The door closes the narrow mains bay of a control cabinet to IP54 and carries the emergency stop button, which is struck by hand. Seen from inside, from the middle of a frame 344 wide and 1796 high, three hinge pins stand at x = -167 and heights of -700, 0 and 700, 23.5 in front of the frame, and their feet are welded to the door's outer face, 18 in front of it; three quarter-turn latches (22 thread with flats, for a cut-out of 22.5 with 20.1 across) sit at x = 103 at the same heights, and the 22 mm stop button at (-60, 350). The frame's sealing rim is 20 wide and 10 high, with a middle line of 280 x 1732, and the 9 mm foam on the door should be squeezed by a quarter to two fifths.

From the outer face to the rim there are 18 - 10 = 8 mm. A 2 mm sheet leaves 6 mm for the foam, a squeeze of 33%. The same 2 mm gives the welded hinge feet and the stop button a firmer seat than panel sheet would.

The door is a pan of DC01 steel, 327 x 1792, laser cut, folded and powder coated after welding. Its edges are turned in by 14 mm. They end 4 mm before the frame and overlap the outside of the rim by 6 mm, so splashes meet an edge before they reach the foam. They also stiffen the leaf between latches 700 apart.

The latch holes are round, 22.5, with upright flats 20.1 apart that stop the housings from turning. The button has a plain 22.5 hole.

The model, in CadQuery:

```python
"""Infeed door."""

import cadquery as cq

BAY_WIDTH = 350
BEND_R = 2  # inside radius
DOOR_T = 2
DOOR_H = 1792
DOOR_LIP = 14
DOOR_EDGE = 11.5
LATCHES = {"lower latch": -700, "middle latch": 0, "upper latch": 700}  # infeed door
LATCH_X = 103
LATCH_HOLE = 22.5
LATCH_FLATS = 20.1
STOP_BUTTON_AT = (-60, 350)


def channel(w, length, depth, t):
    """A sheet on z = 0 with its two edges along Y folded up."""
    outer = (
        cq.Workplane("XY")
        .box(w, length, depth, centered=(True, True, False))
        .faces("<Z").edges("|Y").fillet(BEND_R + t)
    )
    inner = (
        cq.Workplane("XY", origin=(0, 0, t))
        .box(w - 2 * t, length, depth, centered=(True, True, False))
        .faces("<Z").edges("|Y").fillet(BEND_R)
    )
    return outer.cut(inner)


def pan(w, h, depth, t):
    """A panel on z = 0 with four edges folded up and a relief in each corner."""
    # How far a corner's relief reaches from the outer face: half a thickness past the bend.
    relief = BEND_R + 1.5 * t
    sides = channel(w, h - 2 * relief, depth, t)
    ends = channel(h, w - 2 * relief, depth, t).rotate((0, 0, 0), (0, 0, 1), 90)
    above = cq.Workplane("XY", origin=(0, 0, relief))
    side_lips = above.rarray(w - t, 1, 2, 1).rect(t, h).extrude(depth - relief)
    end_lips = above.rarray(1, h - t, 1, 2).rect(w - 2 * t - 1, t).extrude(depth - relief)
    return sides.union(ends).union(side_lips).union(end_lips)


door = pan(BAY_WIDTH - 2 * DOOR_EDGE, DOOR_H, DOOR_LIP, DOOR_T)

# 22 mm hole
stop_button = cq.Workplane("XY").center(*STOP_BUTTON_AT).circle(22.5 / 2).extrude(DOOR_T)

# quarter-turn cut-out, 22.5 with flats of 20.1
latches = (
    cq.Workplane("XY")
    .pushPoints([(LATCH_X, y) for y in LATCHES.values()])
    .circle(LATCH_HOLE / 2)
    .extrude(DOOR_T)
    .intersect(cq.Workplane("XY").center(LATCH_X, 0).rect(LATCH_FLATS, DOOR_H).extrude(DOOR_T))
)

result = door.cut(stop_button).cut(latches)
```
